- Links a gripper's motor to the block in front of it, and holds the clip that takes the pull of the motor's coiled lead.
- Datum: the middle of the block's top face; x to the rear.
- Block: M5 thread at x 13. In front of x 3, a plate 8 mm thick lies on this same face.
- Motor's gearbox: its top is flush with the block, from x 112 to 162, 50 mm wide, with M5 threads at x 124 and 150. Between block and gearbox there is a gap.
- Clip: one M4 screw with a nut, at x 190, behind the gearbox. It holds the lead 10 mm behind that screw, and ends at x 204.
- Loads: the motor twists about an axis 25 mm below this face with 1.5 Nm. Allow a 30 N snatch upward at the clip.
- Outdoors; 40 a year.

Both faces are flush, so a straight flat strip does the job. I laser-cut it from 3 mm 5052, 24 mm wide, from x 5 to 210.

The twist arrives as 1.5 / 0.025 = 60 N sideways. Over the 111 mm from the block's screw to the first gearbox screw it makes 6.7 Nm, edgewise on the strip, and about 23 MPa.

The snatch at the clip is the harder case, because it bends the strip flatwise. The clip holds the lead at x 200, so it acts 50 mm behind the last screw and gives 1.5 Nm. At that screw's hole 18.5 mm of width remain, so the stress is 54 MPa, and 3 mm is enough.

The three M5 holes are 5.5 mm and take up small errors between block and gearbox. The free end has 8 mm corner radii, because a moving lead hangs beside it. The strip stops 6 mm past the clip, because a longer tail would carry nothing, and a slack loop of the lead could catch on it.

The part in build123d (millimetres):

```python
"""Lead rail. Ties the gripper's motor to the block, and carries the clip of its lead."""

import math
from build123d import *

CLEAR = {4: 4.5, 5: 5.5, 6: 6.6, 8: 9, 10: 11, 12: 12.2, 16: 16.3}
RAIL_SCREWS, RAIL_CLIP, LEAD_RAIL_END, LEAD_RAIL_T = (13, 124, 150), 190, 210, 3


def outline(corners, plane=Plane.XY):
    """A sketch through corners (u, v) or (u, v, radius)."""
    points, ends, edges = [Vector(c[0], c[1]) for c in corners], [], []
    for k, (corner, p) in enumerate(zip(corners, points)):
        if len(corner) == 2:
            ends.append([p])
            continue
        a, b = (points[k - 1] - p).normalized(), (points[(k + 1) % len(points)] - p).normalized()
        half, r = math.acos(a.dot(b)) / 2, corner[2]
        ends.append([p + a * (r / math.tan(half)), p + (a + b).normalized() * (r / math.sin(half) - r), p + b * (r / math.tan(half))])
    for here, after in zip(ends, ends[1:] + ends[:1]):
        if len(here) == 3:
            edges.append(Edge.make_three_point_arc(*here))
        if (after[0] - here[-1]).length > 1e-6:
            edges.append(Edge.make_line(here[-1], after[0]))
    face = Face(Wire(edges))
    return plane * (face if face.normal_at().Z > 0 else -face)


def mirrored(corners, axis=0):
    """The corners, and then their mirror image with u (0) or v (1) reversed."""
    return [*corners, *[tuple(-v if k == axis else v for k, v in enumerate(c)) for c in reversed(corners)]]


def pierce(points, d):
    """Round holes in the sketch that is being drawn."""
    with Locations(*points):
        Circle(d / 2, mode=Mode.SUBTRACT)


with BuildPart() as rail:
    with BuildSketch():
        add(outline(mirrored([(5, 12, 3), (LEAD_RAIL_END, 12, 8)], 1)))
        pierce([(x, 0) for x in RAIL_SCREWS], CLEAR[5])
        pierce([(RAIL_CLIP, 0)], CLEAR[4])
    extrude(amount=LEAD_RAIL_T)

result = rail.part
```
